Each side door of our cleaning robot carries a round magnet, 15 mm across, that has to land on something fixed to the chassis. Please design that something.

It hangs from the flat underside of the 6 mm steel chassis plate. The magnet's centre comes to rest 17 mm below that underside. Its face is vertical, parallel to the robot's side, and 8 mm inside the plate's edge. The door swings on a vertical hinge 267 mm further forward, so the magnet arrives almost square.

Allow for a hand pushing the door shut with 100 N at the magnet, and for the magnet landing a few millimetres off centre. The place gets splashed with dirty water. One per door, two doors: 4,000 a year.

A magnet needs ferritic steel, so S235 does the job and 304 stainless would not. The part is a plain 4 mm laser-cut plate, welded on edge under the chassis plate and powder coated with it. It needs no bend, hole or screw.

It is 30 mm wide and reaches 29 mm down. That leaves 7.5 mm of steel on either side of the magnet and 4.5 mm below it, so a door that sags or sits off centre still holds.

A 100 N push acts 17 mm below the weld. That is 1.7 N m on a modulus of 80 mm³, or 21 MPa. The two free corners are rounded to 5 mm, because hands reach in here when the door is open.

The part in CadQuery (millimetres):

```python
"""Door catch. z is the height over the floor: the chassis plate's underside is at 227, the magnet's centre at 210. y = 0 is at the magnet's centre, x = 0 midway through the catch's thickness."""

import cadquery as cq

BASE = (227, 233)
DOOR_CATCH = (70, 210)

bottom = DOOR_CATCH[1] - 12

result = (
    cq.Workplane("YZ")
    .center(0, (bottom + BASE[0]) / 2)
    .rect(30, BASE[0] - bottom)
    .extrude(2, both=True)
    .edges("|X and <Z")
    .fillet(5)
)
```
